One housing design should serve both ends of a mixer's rotor. Distances run outward from the end wall's outer face.

The wall has a 130 mm hole. A bearing unit with a 215 mm flange and a 150 mm pilot, 14 mm long, bolts on at 44 with four M16 on a 177 mm circle, through you and the wall. The shaft is 80 mm from -30 to 27. Use 80 x 100 x 7 lip seals, greased through an M8x1 nipple. Anything that still leaks must get out before the bearing. A rubber wiper bears on your inner face at -5.

At one end, two 6 mm plates with 203 mm bores swing on you: a gate, over 4 mm of rubber against the wall, with 0.8 mm of end play, and a hanger against the bearing's flange, with 1 mm.

The bearing load is up to 36 kN. Wet and gritty. 600 a year.

All the fits share one axis, so this is a turned part, from S355 bar, zinc plated. The bearing's register and the outer seal's bore are cut in one set-up, which centres that seal on the shaft.

A 129.6 mm spigot, 5 mm long, enters the wall. If the bolts slipped, it would take 36 kN at about 56 MPa. Two seals sit side by side from -5 to 9, facing the mix. A 12 mm grease space follows, then a third seal from 21 to 28.

The register is 16 mm deep for a 14 mm pilot. The 2 mm left over catches any leak, and a 10 mm radial drain opens into it.

Outside, a 220 mm rim stands between two 202 mm necks. The inner neck is 10.8 mm long, for rubber, gate and play. The outer one is 7 mm long, for the hanger. The bearing's flange closes it.

CAD program (CadQuery, mm):

```python
"""Seal housing. Its spigot sits in the end plate and the bearing's in its register. Two seals face the mix, a third shuts the grease in.
At one end of the rotor the gate turns on the inner neck and the hanger, here called the yoke, on the outer."""

import cadquery as cq

STUB_HOLE = 130
HOUSING_D, HOUSING_T, NECK_D, SPIGOT_L, SPIGOT_PLAY, GREASE_D = 220, 44, 202, 5, 0.4, 90
SEAL_D = 100
SEAL_W = 7
DRAIN_D, DRAIN_Z, DRAIN_R, NIPPLE_Z, NIPPLE_TAP = 10, 25, 58, 16.5, 10
BEARING_PCD = 177
REGISTER_D = 150
REGISTER_L = 14
GASKET_T = 4
GATE_T = 6
GATE_PLAY = 0.8
YOKE_T = 6
RING_PLAY = 0.5
M16 = 17.5

REGISTER_AT = HOUSING_T - REGISTER_L - 2
SEALS_AT = SEAL_W - SPIGOT_L, -SPIGOT_L, REGISTER_AT - SEAL_W
GATE_STEP, YOKE_STEP = GASKET_T + GATE_T + GATE_PLAY, YOKE_T + 2 * RING_PLAY

spigot, neck, rim, seal = (STUB_HOLE - SPIGOT_PLAY) / 2, NECK_D / 2, HOUSING_D / 2, SEAL_D / 2
wet, dry, yoke = SEALS_AT[0] + SEAL_W, SEALS_AT[2], HOUSING_T - YOKE_STEP

housing = (
    cq.Workplane("XZ")
    .polyline([
        (seal + 1, -SPIGOT_L), (spigot, -SPIGOT_L), (spigot, 0), (neck, 0), (neck, GATE_STEP), (rim, GATE_STEP), (rim, yoke),
        (neck, yoke), (neck, HOUSING_T), (REGISTER_D / 2, HOUSING_T), (REGISTER_D / 2, REGISTER_AT), (seal + 1, REGISTER_AT),
        (seal, REGISTER_AT - 1), (seal, dry), (GREASE_D / 2, dry), (GREASE_D / 2, wet), (seal, wet), (seal, 1 - SPIGOT_L),
    ])
    .close()
    .revolve(360, (0, 0), (0, 1))
)

bolts = cq.Workplane("XY").polarArray(BEARING_PCD / 2, 45, 360, 4).circle(M16 / 2).extrude(HOUSING_T)

# lets slurry drop out ahead of the bearing
drain = (
    cq.Workplane("XZ")
    .polyline([
        (DRAIN_R - 0.3 * DRAIN_D, DRAIN_Z), (DRAIN_R, DRAIN_Z + DRAIN_D / 2),
        (rim, DRAIN_Z + DRAIN_D / 2), (rim, DRAIN_Z),
    ])
    .close()
    .revolve(360, (0, DRAIN_Z), (1, DRAIN_Z))
)

# M8x1 hole for the grease nipple, drilled on into the grease space
nipple = cq.Workplane("XZ", origin=(0, rim, NIPPLE_Z))

result = (
    housing
    .cut(bolts)
    .cut(drain)
    .cut(nipple.circle(3.5).extrude(rim))
    .cut(nipple.circle(4).extrude(NIPPLE_TAP))
)
```
